- One of two shoes on the pin at the foot of a breaker's pull rod. It takes the toggle's side thrust and limits the rod's travel.
- Datum: the pin's axis with the breaker closed, and the pole's centre plane.
- Pin: 11.95 mm in diameter. It travels 27.6 down to open, and must be stopped there and 0.5 above closed.
- Fixed steel guide: a way 22 wide from 10.9 to 30.5 below the datum. Under it is a room 40 wide, with a solid floor 63.6 below. Corners have a 3 mm radius, save the way's upper edges, which are square.
- The guide's inner face is 20.9 from the centre plane. The toggle's link ends at 14.5 and the pin's grip at 26.2.
- Load: up to 300 N sideways on each shoe.
- Outdoor air, occasional grease, 10,000 strokes.
- 3,600 a year.

This shoe slides on steel with little grease, so I make it of CuSn12 bronze, milled from flat bar and reamed 12 mm for the pin.

The body is 21.85 mm wide, which leaves 0.15 in the way. It reaches 36 mm below the pin, because the closed pin stands above the way and only the leg is guided. It also reaches 12 mm above the pin, so that about 15 mm still runs in the way at the bottom of the stroke.

A foot 34 wide and 5 high makes the stops. Its shoulder meets the way's underside 0.5 mm above closed. Its sole meets the room's floor after 27.6 mm.

At 11.5 mm thick, the shoe fills the pin from the link to the end of its grip with 0.2 mm of play. Its outer 5 mm lie in the guide. The radius at the way's lower end leaves 16.6 mm of flat side, which is 85 mm2, or 3.5 MPa on average. At the bottom of the stroke the radii of shoe and way leave 10 mm, which is 50 mm2, or 6 MPa; that is still little for this bronze. Near closed the load acts above the way, and at the bottom of the stroke at the lower end of its flat sides. Both tip the shoe within its play, so its edges bear more; their wear is to be tested.

The part in build123d (millimetres):

```python
"""Guide shoe. Takes the toggle's side thrust, up to 300 N, from the guide pin to its way.

The pin's axis is x = y = 0, and y points up. z = 0 is the face toward the link, 14.6 from the pole's centre plane; z points away from that plane.
"""

import math
from build123d import *

PIN_D = 12
SHOE_T, SHOE_TOP, SHOE_L, SHOE_FOOT_W, SHOE_FOOT_H, SHOE_PLAY = 11.5, 12, 36, 34, 5, 0.15  # above and below the guide pin
WAY_W = 22
WAY_CORNER = 3


def outline(*corners):
    """A polygon through corners (x, y), or (x, y, radius) where they are rounded."""
    points = [tuple(c)[:2] for c in corners]
    clockwise = sum(a[0] * b[1] - a[1] * b[0] for a, b in zip(points, points[1:] + points[:1])) < 0
    rounded = [c for c in corners if isinstance(c, tuple) and len(c) == 3]
    with BuildSketch() as sketch:
        Polygon(*(points[::-1] if clockwise else points), align=None)
        for radius in sorted({c[2] for c in rounded}):
            fillet([v for v in sketch.vertices() if any(c[2] == radius and math.dist((v.X, v.Y), c[:2]) < 1e-4 for c in rounded)], radius)
    return sketch.sketch


def symmetric(*half):
    """An outline from the corners of its right half."""
    return outline(*half, *[(-x, *rest) for x, *rest in half[::-1]])


w, foot, instep = (WAY_W - SHOE_PLAY) / 2, SHOE_FOOT_W / 2, SHOE_FOOT_H - SHOE_L
with BuildPart() as shoe:
    extrude(symmetric((foot, -SHOE_L, 1), (foot, instep), (w, instep, WAY_CORNER), (w, SHOE_TOP, 2)), SHOE_T)
    Hole(PIN_D / 2)

result = shoe.part
```
